- Carries a lawn edger's blade head. It slides 32 mm and rolls 15 degrees each way in a support tube. 30,000 a year.
- Datum: blade spindle axis, which crosses this part's axis at right angles. Distances run backward.
- Front: welded to the outside of the 46 mm spindle housing.
- M6 bolt parallel to the spindle at 38 mm, holding a belt guide.
- Spring collar with a 16.1 mm bore, welded on at 60 mm; the spring pushes it with up to 300 N.
- Support tube: 16.2 mm bore, from 198 to 336 mm.
- An 8 mm wire lever passes through at 362 mm, parallel to the spindle.
- Belt pull: 300 N, 55 mm to one side of the axis.
- Greased; grit and wet grass.

The belt pulls 55 mm off the axis, so the rod carries 300 N × 0.055 m = 16.5 N m in bending as well as sliding. A solid bar suits this: 15.875 mm S355, which welds well, sawn to 353.5 mm.

The plain section sees 42 MPa. The weakest place is the M6 cross hole, which opens on the most stressed sides. About 170 mm³ of section modulus remains there, giving 97 MPa against a 355 MPa yield.

The bar has 0.35 mm of play in the support tube. Over the tube's 138 mm length the bending moment becomes about 120 N at each end, which grease can cope with. The rear hole is 8.2 mm for the wire lever, with 14 mm of bar behind its centre. The rod is coated after welding, with the sliding length masked.

The model, in CadQuery:

```python
"""Arm rod, along y, which runs backward. The brief's datum, the blade spindle axis, is at y = SPINDLE_Y, not at the origin."""

import cadquery as cq

ARM_D = 15.875
ARM_END = 122
SPINDLE_Y = -254.5
INDEX_Y = 108
HOUSING_D = 46
ARM_START = SPINDLE_Y + HOUSING_D / 2
GUIDE_BOLT = 38


rod = (
    cq.Workplane("XZ", origin=(0, ARM_END, 0))
    .circle(ARM_D / 2)
    .extrude(ARM_END - ARM_START)
)
rod = rod.cut(
    cq.Workplane("YZ", origin=(0, INDEX_Y, 0))
    .circle(4.1)
    .extrude(ARM_D, both=True)
)
rod = rod.cut(
    cq.Workplane("YZ", origin=(0, SPINDLE_Y + GUIDE_BOLT, 0))
    .circle(3)  # M6
    .extrude(ARM_D, both=True)
)

result = rod
```
